Design the wheel that drives a 260 mm wide rubber track from a planetary wheel gear lying inside it. The datum is the gear's output face: 63 across, with six M6 threads on 50, and 6 proud of the gear's fixed body. Behind it the gear and its support are up to 100 across. In front, a stub shaft to the outer bearing brings a 20 mm pilot, 5 long, and a 63 flange with six matching holes. The track has round lugs on its inside, 19 at the root, 14 at the tip and 7 high, in one row 52 behind the datum. Their pitch is 37.33 along a cord that lies 3.3 outside the track's inner surface, and twelve make one turn. Peak torque is 170 N m, both ways, with grit about; 80 pieces a year.

Twelve pitches of 37.33 make a pitch radius of 71.3. Taking off the 3.3 mm down to the rubber's inner face gives a drum of 136 diameter. The lugs are round, so their seats can be plain drilled holes: twelve of 22, which leave a 19 mm lug some play and let grit fall through. No teeth need cutting.

I turn the drum from 6061 bar and drill the holes in an indexing jig. It is 120 long, centred on the lugs, with a 4 mm wall. Its 128 bore clears the 100 mm gear by 14 all round. Peak pull is 170 / 0.0713 = 2.4 kN; if a single lug took it all, the hole's edge would see about 34 N/mm².

The web is 8 thick at the screws. A 2 mm deep recess centres it on the gear's output, and a 20.05 hole takes the stub's pilot, so gear, drum and outer bearing line up. Six M6 screws clamp all three.

CAD program (FreeCAD, mm):

```python
"""Sprocket. A drum round the wheel gear; the track's lugs enter its ring of holes. z = 0 lies on the gear's output."""

import math
import FreeCAD as App
import Part
from FreeCAD import Vector

CLEAR = {3: 3.4, 4: 4.5, 5: 5.5, 6: 6.6, 8: 9, 10: 11}
LEAD_IN = 0.5
SLIP = 0.05
TRACK_R = 86
TRACK_T = 18
WHEEL_R = TRACK_R - TRACK_T
LUG_D = 20
LUGS_A_TURN = 12
GEAR_OUT_D = 63
GEAR_OUT_PCD = 50
SPROCKET_L = 120
SPROCKET_WALL = 4
SPROCKET_WEB = 8
STUB_PILOT = 20
Z = Vector(0, 0, 1)


def polar(r, angle, z=0):
    return Vector(r * math.cos(math.radians(angle)), r * math.sin(math.radians(angle)), z)


def bolt_circle(pcd, count, z=0, start=0):
    return [polar(pcd / 2, start + 360 * k / count, z) for k in range(count)]


def section(*corners):
    """The half section of a round piece from (diameter, z) corners; a third number chamfers that corner."""
    points, spots = [], [Vector(c[0] / 2, 0, c[1]) for c in corners]
    for k, (corner, here) in enumerate(zip(corners, spots)):
        beside = (spots[k - 1], spots[(k + 1) % len(spots)])
        points += [here + (other - here).normalize() * corner[2] for other in beside] if len(corner) > 2 else [here]
    return Part.Face(Part.makePolygon(points + [points[0]]))


d, inside, back = 2 * WHEEL_R, 2 * (WHEEL_R - SPROCKET_WALL), SPROCKET_WEB - SPROCKET_L
half = section((STUB_PILOT + SLIP, SPROCKET_WEB, LEAD_IN), (d, SPROCKET_WEB, 1), (d, back, 1), (inside, back, LEAD_IN), (inside, -2),
               (GEAR_OUT_D + SLIP, -2, LEAD_IN), (GEAR_OUT_D + SLIP, 0), (STUB_PILOT + SLIP, 0))
drum = half.revolve(Vector(0, 0, 0), Z, 360)

bolts = [Part.makeCylinder(CLEAR[6] / 2, SPROCKET_WEB + 2, point, Z)
         for point in bolt_circle(GEAR_OUT_PCD, 6, -1)]
lugs = []
for k in range(LUGS_A_TURN):
    angle = 360 * k / LUGS_A_TURN
    start = polar(WHEEL_R - 2 * SPROCKET_WALL, angle, SPROCKET_WEB - SPROCKET_L / 2)
    lugs.append(Part.makeCylinder((LUG_D + 2) / 2, 3 * SPROCKET_WALL, start, polar(1, angle)))

result = drum.cut(bolts + lugs)
Part.show(result)
```
